This is the top cover of a small greenhouse vehicle, 20 a year, under dripping water; positions are x across and y forward from its middle, in mm. The frame below is 760 long, with side covers out to x ±134.5 that must stay dry, and M5 fixings at (±122.5; ±230, ±288, ±312) and (±100, ±370); an arm's base plate needs M5 at (±122.5; 162, 255, 330), and two bin rails, 20 wide and 320 long, need M5 at (±147; -155, 85) and bring 55 N each. Switches with 22 mm necks sit at (0, 335) and (-45, -222), grommets made for 20 mm holes in 3 mm sheet at (±100, -190), (78, -222) and (0, 230), and a fuse box at (25, -222) with a 40 x 24 body below and M4 screws 27 to each side.

Everything here is a hole in a flat sheet, so one laser-cut blank does it, anodised against the damp. The grommets set the thickness at 3 mm.

That is enough for the bin. Its rails stand outside the frame's, with their screws 14.5 mm beyond the support. 55 N there gives 0.8 N m, spread over 320 mm of sheet: under 2 MPa.

The deck is 320 mm wide, so it overhangs the side covers by 25.5 mm and water drips clear of them. At 756 mm it stops 2 mm short of the frame at each end, with 6 mm corner radii.

M5 holes are 5.5 mm and switch holes 22.3 mm. The fuse box's opening has 0.3 mm of room all round.

The part in build123d (millimetres):

```python
"""Deck."""

from typing import NamedTuple
from build123d import *

ARM_AT = (0, 230)  # middle of the arm's foot on the deck, over the inner posts and behind the front axle
PROFILE = 20
SHEET = 3
RAIL_X = 122.5
AXLE_Y = 300  # half the wheelbase
BAY, BULKHEAD = 56, 4  # from an axle to its bulkheads, and their thickness
POST_Y = BAY + BULKHEAD + PROFILE / 2
FRAME_END = AXLE_Y + POST_Y + PROFILE / 2
DECK_WIDE = 320
INNER_POST = AXLE_Y - POST_Y
BIN_RAIL_X = 147
BIN_Y = -35
PITCH = {2: 0.4, 2.5: 0.45, 3: 0.5, 4: 0.7, 5: 0.8, 6: 1, 8: 1.25, 10: 1.5}
CLEAR = {2: 2.2, 2.5: 2.7, 3: 3.4, 4: 4.5, 5: 5.5, 6: 6.6}
X = Vector(1, 0, 0)
Z = Vector(0, 0, 1)


class Drilled(NamedTuple):
    """A hole: its mouth, direction, diameter and the depth of that diameter."""

    at: tuple
    along: Vector
    d: float
    depth: float
    thread: float = 0
    thread_depth: float = 0
    sink: float = 0
    reamed: bool = False
    fine: float = 0


def tapped(at, along, m, depth, fine=0):
    """A metric thread of that depth, coarse or of a fine pitch, drilled three pitches deeper."""
    pitch = fine or PITCH[m]
    return Drilled(at, along, m - pitch, depth + 3 * pitch, m, depth, fine=fine)


def outline(points, plane=Plane.XY):
    """A sketch through corners (x, y) or (x, y, radius)."""
    with BuildSketch(plane) as sketch:
        with BuildLine():
            Polyline(*[p[:2] for p in points], close=True)
        make_face()
        for x, y, radius in (p for p in points if len(p) == 3):
            fillet(sketch.vertices().sort_by_distance((x, y, 0))[0], radius)
    return sketch.sketch


def prism(points, low, high, plane=Plane.XY, mode=Mode.ADD):
    """Extrudes an outline between two heights over a plane."""
    extrude(outline(points, plane.offset(low)), high - low, dir=plane.z_dir, mode=mode)


def oblong(x0, x1, y0, y1, radius):
    return [(x0, y0, radius), (x1, y0, radius), (x1, y1, radius), (x0, y1, radius)]


LUG_SCREWS = (-12, 12)
RAIL_SCREWS = [s * y for s in (1, -1) for y in (INNER_POST, *(AXLE_Y + y for y in LUG_SCREWS))]


def pierce(d, points):
    """Round holes through a flat piece."""
    with Locations(*[tuple(p)[:2] for p in points]):
        Hole(d / 2)


ARM_PLATE_SCREWS = [(s * RAIL_X, ARM_AT[1] + y) for s in (1, -1) for y in (-68, 25, 100)]
BIN_RAIL_SCREWS = [(s * BIN_RAIL_X, BIN_Y + y) for s in (1, -1) for y in (-120, 120)]
DECK_SCREWS = [(x, s * (FRAME_END - PROFILE / 2)) for s in (1, -1) for x in (-100, 100)]
STOP_AT = (0, AXLE_Y + 35)  # free on the nose
SWITCH_AT, FUSE_BOX_AT = (-45, -222), (25, -222)  # on the deck between battery and bin
FUSE_BOX, FUSE_WELL = (64, 36, 28), (40, 24, 15)  # over the deck, and through it
GROMMET = 20
DECK_SEALS = [(-100, -190), (100, -190), (78, -222)]
FUSE_THREADS = [tapped(s * (FUSE_BOX[0] / 2 - 5) * X, Z, 4, 9) for s in (1, -1)]
SWITCH_THREAD = 22

with BuildPart() as deck:
    prism(oblong(-DECK_WIDE / 2, DECK_WIDE / 2, 2 - FRAME_END, FRAME_END - 2, 6), 0, SHEET)
    pierce(CLEAR[5], [(s * RAIL_X, y) for s in (1, -1) for y in RAIL_SCREWS] + ARM_PLATE_SCREWS + BIN_RAIL_SCREWS + DECK_SCREWS)
    pierce(SWITCH_THREAD + 0.3, [STOP_AT, SWITCH_AT])
    pierce(GROMMET, [*DECK_SEALS, ARM_AT])
    with BuildSketch(), Locations(FUSE_BOX_AT):
        RectangleRounded(FUSE_WELL[0] + 0.6, FUSE_WELL[1] + 0.6, 3)
    extrude(amount=SHEET, mode=Mode.SUBTRACT)
    pierce(CLEAR[4], [h.at + FUSE_BOX_AT for h in FUSE_THREADS])

result = deck.part
```
